The right side of a quadcopter's electronics bay is open to grass and grit. Close it with a panel that comes off quickly. It carries no flight load, but it does take tumbles.

x is from the craft's middle toward the tail, y outward, z from the ground.
- Two round standoffs, 5 mm thick, at x ±30.3, y 18, reach up to z 39.
- The bottom plate lies at z 7.5 to 10. Its edge is at y 16.4, with a vent behind it from y 11.5 inward, x -57 to about -42.
- A soft block at y 15.2 takes one 2.2 mm tapping screw at x 65.5, z 35.7.
- A USB-C plug enters at x 0, z 33.
- Motor wires pass out at x 21 to 27 and x -27 to -21, below z 20.
- A 20 mm battery strap runs down beside the top plate at x 39.5 to 59.5.
- Propellers sweep 64 mm round (±72, 89.7).
- The middle plate and the arms pass out under the panel, up to z 17, from x -35.5 to 35.5. From x 38 to 46 the middle plate, z 15 to 17, still reaches y 19.3.
- The top plate, z 39 to 41, reaches y 21.6 beside the standoffs.
- The nose's side plates reach y 16.4, and end at x -56.

Some air should get in. 3,000 a year.

A thin shell with clips built in is a moulding, and polycarbonate gives clips that flex and a skin that takes tumbles.

The wall is 1.5 mm measured sideways, about 1.1 mm on the sloping flanks. The outside is broken into facets, which stiffen it. At the tail it stays about 6 mm from the propeller's sweep.

It pushes on from the side. Two open clips snap over the standoffs, with mouths 4.4 mm wide for the 5 mm posts. Two fingers ride over the bottom plate's edge and catch in the vent; the back of each barb leans, so that a firm pull frees it. One screw in a 5.6 mm boss at the tail secures it.

The lower edge rises to z 20.6 over the motor wires, and the upper edge dips to z 36.5 for the strap. A 13.2 x 6.8 mm window admits the USB plug, and five small vents admit air.

The model, in build123d:

```python
"""Panel right. It is drawn as its left-hand twin, at negative y, and mirrored at the end."""

import math
from functools import cache
from build123d import *

BOTTOM_T = 2.5
ARM_T = 5
MID_T = 2
BAY = 22
BOTTOM_Z = 7.5
ARM_Z = BOTTOM_Z + BOTTOM_T
MID_Z = ARM_Z + ARM_T
DECK_Z = MID_Z + MID_T
TOP_Z = DECK_Z + BAY
CORNER_R, NOOK_R = 0.8, 1.3  # what rounded() gives outside and inside corners unless told; this panel's are all sharp
QUARTERS = [(-1, -1), (1, -1), (1, 1), (-1, 1)]  # front left, rear left, rear right, front right
POST = (30.3, 18)


def four(x, y, about=0):
    return [(about + i * x, j * y) for i, j in QUARTERS]


POSTS = four(*POST)
NOSE_EDGE, VENT_Y = 16.4, (6.5, 11.5)
PANEL_WALL, PANEL_FLANK = 1.5, 1.05
STRAP_NOTCH = [(39.5, 36.5), (59.5, 36.5)]  # leaves a slit of 3 beside the top plate for the rear battery strap, 20 wide
PANEL_OUTLINE = [(-65, 19), (-53, 36.5), (-48, 38), (-46.5, 41), (-24, 41), (-20.5, 41.8), (-15.5, 38.8), (15.5, 38.8), (21, 41.8), (25, 41), (36, 41.8), *STRAP_NOTCH,
                 (62.5, 40), (66, 41.5), (71.5, 41.5), (73.5, 39.5), (73.5, 37), (51.5, 25.5), (51, 22.5), (48.5, 15.5), (36.5, 15.5), (36.5, 17.5), (33, 17.5), (30, 20.6),
                 (14.5, 20.6), (12.5, 17.2), (-12.5, 17.2), (-14.5, 20.6), (-29.5, 20.6), (-31, 17.5), (-36.5, 17.3), (-37.5, 12.5), (-40.5, 8), (-65, 7.5), (-67, 9.5), (-66.5, 11.5),
                 (-69.5, 14.5), (-67.5, 18)]
PANEL_CRESTS = {
    "gills": [(-72, 18.1, 5), (-72, 18.1, 43), (-40, 18.1, 43), (-40, 18.1, 5)],
    "ramp": [(-46, 17.9, 37), (-46, 17.9, 14), (-32.5, 22.3, 37), (-32.5, 22.3, 14), (-20, 22.9, 37), (-20, 22.9, 14)],
    "side": [(-21, 23.2, 36.3), (16, 23.2, 36.8), (34, 23.2, 30), (34, 23.2, 14), (-21, 23.2, 14)],
    "brow": [(-15, 23.9, 35.8), (15, 23.9, 36.8), (-13, 23.9, 33.5)],
    "belly": [(-22, 24.3, 21.5), (32, 24.6, 27), (33, 25, 20.5), (12.5, 26.2, 18.6), (-12, 26.2, 17.8)],
    "front shoulder": [(-45.5, 20.4, 41.5), (-43, 21, 37.2), (-35, 23.5, 41.5), (-25, 23.6, 41.5), (-25, 23.7, 33.5)],
    "blade": [(-26, 24.4, 38.5), (-17, 24.4, 36), (-7, 25, 25.3), (-19, 24.7, 32.5)],
    "rear shoulder": [(19.3, 24.7, 34), (25.5, 23.9, 41.5), (35, 23.7, 41.5), (33.5, 24.4, 30), (23, 24.7, 28.5)],
    "hip": [(35, 23.4, 36), (42.5, 21.6, 34.8), (49.5, 20.9, 28.5), (50.5, 20.8, 22.5), (48.5, 21.2, 15), (36, 23.3, 15)],
    "boom": [(43, 21.2, 34.6), (56.5, 19.8, 34.8), (66.5, 18.5, 40.3), (73.5, 17.6, 40), (73.5, 17.6, 36.5), (51, 20.4, 25)],
    "boom rib": [(49.5, 21.4, 28.2), (61.5, 19.9, 34.2), (50, 21.4, 27.4)],
    "gill 1": [(-51, 19.6, 36), (-43, 21.2, 37), (-50.5, 19.6, 36.8)],
    "gill 2": [(-54, 20.4, 30.5), (-38.5, 22.6, 30.4), (-25, 23.4, 31.3), (-38.5, 22.6, 31.4)],
    "gill 3": [(-58.5, 20.6, 24), (-38.5, 22.9, 24.2), (-24, 23.5, 27.5), (-38.5, 22.9, 25.2)],
    "gill 4": [(-63, 21, 17.5), (-59, 21.6, 16.5), (-38.5, 23.1, 18.2), (-27.5, 23.6, 21), (-38.5, 23.1, 19.2)],
    "skirt": [(-63.5, 19.6, 11), (-41, 20.6, 11.5), (-41, 20.6, 7), (-63.5, 19.6, 7)]}
PANEL_VENTS = [[(-45.2, 33), (-45, 34.8), (-43, 34.8), (-43.4, 33)], [(-49, 26.5), (-48.2, 28.2), (-45.8, 28.2), (-46.6, 26.5)], [(-55, 19.9), (-54, 21.6), (-51.2, 21.6), (-52.8, 19.9)],
               [(-25.3, 32), (-23.2, 32), (-19.5, 28.5), (-20.5, 24), (-23, 23.5), (-22.4, 28)], [(33.6, 28), (35, 27.6), (39.5, 18), (35.3, 21)]]
USB_WINDOW = [(-6.6, 30.5), (-6.6, 35.3), (-5.6, 36.3), (5.6, 36.3), (6.6, 35.3), (6.6, 30.5), (5.6, 29.5), (-5.6, 29.5)]  # right panel, for a USB-C plug
PANEL_SCREW, PANEL_SEAT, PANEL_BOSS_D = (65.5, 35.7), 18.2, 5.6
CLIP_H, CLIP_W, CLIP_PLAY, CLIP_BARB, CLIP_TIP = 2.4, 7, 0.05, 0.3, 2.7  # two open clips snap onto the standoffs from the side
CLIP_Z = TOP_Z - CLIP_H - 0.1
HOOK_X, HOOK_T, HOOK_H, HOOK_TIP, HOOK_BARB, HOOK_PLAY = (-54.6, -45), 1.4, 1.4, 8.6, 0.6, 0.15  # two fingers ride over the bottom plate's edge and catch in its vent
POST_D = 5
TRAY_W = 30.4


def rounded(points, outer=CORNER_R, inner=NOOK_R):
    """A polygon whose outside corners have one radius and whose inside corners another."""
    pts = [Vector(p) for p in points]
    if sum(a.cross(b).Z for a, b in zip(pts, pts[1:] + pts[:1])) < 0:
        pts.reverse()
    corners = []
    for before, at, after in zip(pts[-1:] + pts[:-1], pts, pts[1:] + pts[:1]):
        u, v = (at - before).normalized(), (after - at).normalized()
        turn = math.atan2(u.cross(v).Z, u.dot(v))
        if abs(turn) > 1e-6:
            run = (outer if turn > 0 else inner) * math.tan(abs(turn) / 2) * (abs(turn) > 0.1)
            corners.append((at - u * run, u, at + v * run))
    edges = []
    for (start, way, end), (following, _, _) in zip(corners, corners[1:] + corners[:1]):
        if start != end:
            edges.append(Edge.make_tangent_arc(start, way, end))
        edges.append(Edge.make_line(end, following))
    return Face(Wire(edges))


def sharp(points):
    return rounded(points, 0, 0)


def upright(points):
    """A side view (x, z), ready to extrude across."""
    return Plane.XZ * sharp(points)


UP = (Align.CENTER, Align.CENTER, Align.MIN)


def crest(points):
    """A facet of the left panel, with flanks that fall away from it to the middle."""
    top = [(x, -out, z) for x, out, z in points]
    foot = [(x + i * (out - 8) * PANEL_FLANK, -8, z + j * (out - 8) * PANEL_FLANK) for x, out, z in points for i, j in QUARTERS]
    return ConvexPolyhedron(top + foot, mode=Mode.PRIVATE)


@cache
def panel_form():
    """All that lies behind the left panel's outer face."""
    with BuildPart() as form:
        for points in PANEL_CRESTS.values():
            add(crest(points))
    return form.part


def clip_bores(height=CLIP_H):
    return [Pos(x, y, CLIP_Z) * Cylinder(POST_D / 2 + CLIP_PLAY, height, align=UP, mode=Mode.PRIVATE) for x, y in POSTS[:2]]


def clip_sketch():
    """About its standoff: two sprung jaws with a lead-in, and a seat between them."""
    mouth, jaw = POST_D / 2 - CLIP_BARB, CLIP_W / 2
    half = [(0.5, -2), (0.6, -8), (mouth - 0.1, -8), (mouth, CLIP_TIP - 1.1), (mouth + 0.55, CLIP_TIP), (jaw, CLIP_TIP), (jaw + 0.1, -8), (jaw + 0.1, -9)]
    return sharp([*half, *((-u, v) for u, v in reversed(half))])


def hook_notch(low=0):
    """The room for the strip of bottom plate between its edge and the vent. The barb's back leans, so that a pull lets it go."""
    inner, outer, top = VENT_Y[1] - HOOK_PLAY, NOSE_EDGE + HOOK_PLAY, ARM_Z + 0.05
    with BuildPart() as notch:
        extrude(Plane.YZ.offset(HOOK_X[0] - HOOK_T) * sharp([(-outer, low), (1 - inner, low), (1 - inner, top - 1), (-inner, top), (-outer, top)]),
                HOOK_X[1] - HOOK_X[0] + 2 * HOOK_T, dir=(1, 0, 0))
    return notch.part


def panel_hooks(root=22):
    barb, top = ARM_Z - HOOK_BARB, ARM_Z + HOOK_H
    side = [(-root, BOTTOM_Z + 0.3), (-NOSE_EDGE, BOTTOM_Z + 0.4), (-NOSE_EDGE, barb - 0.1), (-HOOK_TIP - 1.6, barb), (-HOOK_TIP, ARM_Z + 0.4), (-HOOK_TIP, top),
            (-NOSE_EDGE, top + 0.15), (-root, top + 3)]
    with BuildPart() as hooks:
        for x in HOOK_X:
            extrude(sharp([(x - HOOK_T / 2, -root), (x + HOOK_T / 2, -root), (x + HOOK_T / 2 - 0.15, -HOOK_TIP), (x - HOOK_T / 2 + 0.15, -HOOK_TIP)]), TOP_Z)
        extrude(Plane.YZ * sharp(side), 80, both=True, mode=Mode.INTERSECT)
        add(hook_notch(), mode=Mode.SUBTRACT)
    return hooks.part


@cache
def make_panel_left():
    form, hooks, bores = panel_form(), panel_hooks(), clip_bores()
    x, z = PANEL_SCREW
    with BuildPart() as fittings:
        for post in POSTS[:2]:
            extrude(Pos(*post, CLIP_Z) * clip_sketch(), CLIP_H)
        extrude(Plane.YZ * sharp([(-30, CLIP_Z - 0.1), (-10, CLIP_Z + 0.25), (-10, CLIP_Z + CLIP_H - 0.25), (-30, CLIP_Z + CLIP_H + 0.1)]), 50, both=True, mode=Mode.INTERSECT)
        with Locations(Location((x, -TRAY_W / 2, z), (90, 0, 0))):
            Cone(PANEL_BOSS_D / 2, PANEL_BOSS_D / 2 + 0.1, 5, align=UP)
        add(hooks)
        add(Pos(0, PANEL_WALL / 2, 0) * form, mode=Mode.INTERSECT)
    with BuildPart() as panel:
        extrude(upright(PANEL_OUTLINE), 30)
        for vent in PANEL_VENTS:
            extrude(upright(vent), 30, mode=Mode.SUBTRACT)
        add(form, mode=Mode.INTERSECT)
        add(Pos(0, PANEL_WALL, 0) * form, mode=Mode.SUBTRACT)
        add(fittings.part)
        add(bores, mode=Mode.SUBTRACT)
        with Locations(Location((x, -PANEL_SEAT, z), (90, 0, 0))):
            Cylinder(4.6 / 2, 5, align=UP, mode=Mode.SUBTRACT)
            Cylinder(2.4 / 2, 10, mode=Mode.SUBTRACT)
    return panel.part


def panel_with_port():
    with BuildPart() as panel:
        add(make_panel_left())
        extrude(upright(USB_WINDOW), 30, mode=Mode.SUBTRACT)
    return panel.part


piece = panel_with_port()
plane = Plane.XZ

with BuildPart() as other_hand:
    add(mirror(piece, plane, mode=Mode.PRIVATE))

result = other_hand.part
```
